Turn a key's quarter turn into 5.5 mm of straight travel. The part sits on a lock plug's square tail, 5 mm across and 2.3 mm long, and is clamped there by an M3 screw with a 7 mm washer.

Measured rearward from the seat at the tail's root, a steel bar 1.2 mm thick begins at 5.6 mm. It has an upright slot 4 mm wide and slides sideways. A cover closes the space at 8.3 mm. With the lock closed, the slot stands 5.5 mm to the side of the plug's axis; with it open, it stands on the axis.

If the bar is blocked partway, a forced key of 0.6 N m puts about 120 N on the slot's side. Quantity: 40,000 a year.

A crank pin in the slot does the job, with its radius equal to the travel: 5.5 mm. In the closed position the pin is level with the axis, so a push on the bar cannot turn the plug.

The pin is 3.6 mm thick in the 4 mm slot and ends 7.7 mm from the seat, through the bar and 0.6 mm short of the cover. The bar loads it 3.7 mm beyond the arm. With 120 N that gives 444 N mm and about 97 MPa, too much for plastic and easy for steel.

I press and sinter it, which gives the square hole and the pin in one stroke without machining. The shape therefore has a single pressing direction. The hub is 11 mm across and 2.5 mm thick, just over the tail's length, so the washer clamps the cam and not the tail. The square is 5.2 mm, and the arm leaves 1.5 mm round the pin.

CAD program (OpenSCAD, mm):

```openscad
// Drive cam. z runs rearward from its seat at the root of the plug's tail; the arm points along -x, and the pin at its end along +z.

$fn = 96;

PLAY = 0.2;
TAIL = 5;
CAM_Y = 13.7;
CAM_T = 2.5;
CAM_HUB = 11;
THROW = 5.5;
PIN_D = 3.6;
PIN_END = 21.4;
SEAT_R = 0.3;

module hub() {
    circle(d = CAM_HUB);
}

module arm() {
    hull()
        for (x = [-THROW, 0])
            translate([x, 0])
                circle(d = PIN_D + 3);
}

module seat() {
    offset(r = SEAT_R)
        square(TAIL + PLAY - 2 * SEAT_R, center = true);
}

module pin() {
    translate([-THROW, 0, 0])
        cylinder(d = PIN_D, h = PIN_END - CAM_Y);
}

union() {
    linear_extrude(CAM_T)
        difference() {
            union() {
                hub();
                arm();
            }
            seat();
        }
    pin();
}
```
